A conductor is needed between a screw terminal and the plug socket of a surge protector's pole.

Datum: middle of the socket's seat, on the conductor's mid-thickness.
- The socket is 8 mm wide and is welded to the front of the conductor.
- The terminal screw's axis is 28.75 mm higher. Its tip presses 21.05 mm in front of the datum.
- A clamping cage, 8.6 mm wide inside and 9.5 mm high, surrounds the conductor there, centred on the screw.
- A housing slot from 33.7 to 34.55 mm above the datum steadies the upper end.
- Another, from 3.2 to 4.9 mm below the datum, holds the lower end as the plug is drawn.
- Between 6.5 and 20.4 mm above the datum, the conductor must pass 6.6 to 8.25 mm in front of it, between two insulating walls.

It carries 12.5 kA impulses (39 kA²s) and faults of 140 kA²s. Clamping force is 2,500 N, squeezed through its thickness. Yearly quantity: 240,000.

The two walls and the terminal leave one sensible route: up from the socket, forward, up between the walls, forward again over the front one and up into the cage. That is four right-angle bends in a strip of constant width, so it is cut and bent from coil without a shaped blank.

The strip is 8 x 1.2 mm. It fits the 8.6 mm cage with 0.3 mm a side and matches the socket's width. Its 9.6 mm² warms by about 2 K in an impulse and 8 K in the stated fault, so heat does not settle the section. Copper keeps that heat low, and tin keeps the clamped and welded faces sound.

Screw and wire press on opposite faces of the upper leg, so the clamping force goes straight through the metal. The leg runs 0.9 mm past the cage into the housing slot, which stops it swinging as the wire is tightened. Inside bend radii are 1 mm.

CAD program (OpenSCAD, mm):

```openscad
// Line strap. x runs across the strip from its middle, y to the rear, z up.
// The brief's datum lies at y = SOCKET_Y, z = LINE_Z.

$fn = 96;

RECESS = -42;
SCREW_L = 12.2;
HEAD_H = 2.2;
HEAD_Y = RECESS + 3.8;  // front of the terminal screw's head
STRAP_W = 8;
STRAP_T = 1.2;
STRAP_R = 1;
STRAP_Z = 28.4;
TIP_Y = HEAD_Y + HEAD_H + SCREW_L;
STRAP_Y = TIP_Y + STRAP_T / 2;
LINE_Z = 6.5;
SOCKET_Y = -2.75;
RISER_Y = -10.15;
LEG_PATH = [[RISER_Y, STRAP_Z], [STRAP_Y, STRAP_Z], [STRAP_Y, 40.9]];
STRAP_PATH = concat(
    [[SOCKET_Y, LINE_Z - 4.7], [SOCKET_Y, LINE_Z + 4.5], [RISER_Y, LINE_Z + 4.5]],
    LEG_PATH
);

// Direction from a to b, and the normal to the left of a direction.
function direction(a, b) = (b - a) / norm(b - a);
function left(u) = [-u[1], u[0]];

// One side of a path with corners of radius r, at distance d to its left.
function side(path, r, d) =
    let (n = len(path) - 1, steps = ceil($fn / 4))
    concat(
        [path[0] + d * left(direction(path[0], path[1]))],
        [
            for (i = [1 : n - 1])
                let (
                    u = direction(path[i - 1], path[i]),
                    v = direction(path[i], path[i + 1]),
                    turn = atan2(u[0] * v[1] - u[1] * v[0], u * v),
                    s = sign(turn),
                    centre = path[i] - r * tan(abs(turn) / 2) * u + s * r * left(u)
                )
                for (k = [0 : steps])
                    let (a = turn * k / steps)
                    centre - s * (r - s * d) * (cos(a) * left(u) - sin(a) * u)
        ],
        [path[n] + d * left(direction(path[n - 1], path[n]))]
    );

// Sheet of thickness t and width w along a centre line, bent to the inside radius r.
module strip(path, t, r, w) {
    right_side = side(path, r + t / 2, -t / 2);
    left_side = side(path, r + t / 2, t / 2);
    rotate([90, 0, 90])
        linear_extrude(height = w, center = true)
            polygon(concat(
                right_side,
                [for (i = [len(left_side) - 1 : -1 : 0]) left_side[i]]
            ));
}

strip(STRAP_PATH, STRAP_T, STRAP_R, STRAP_W);
```
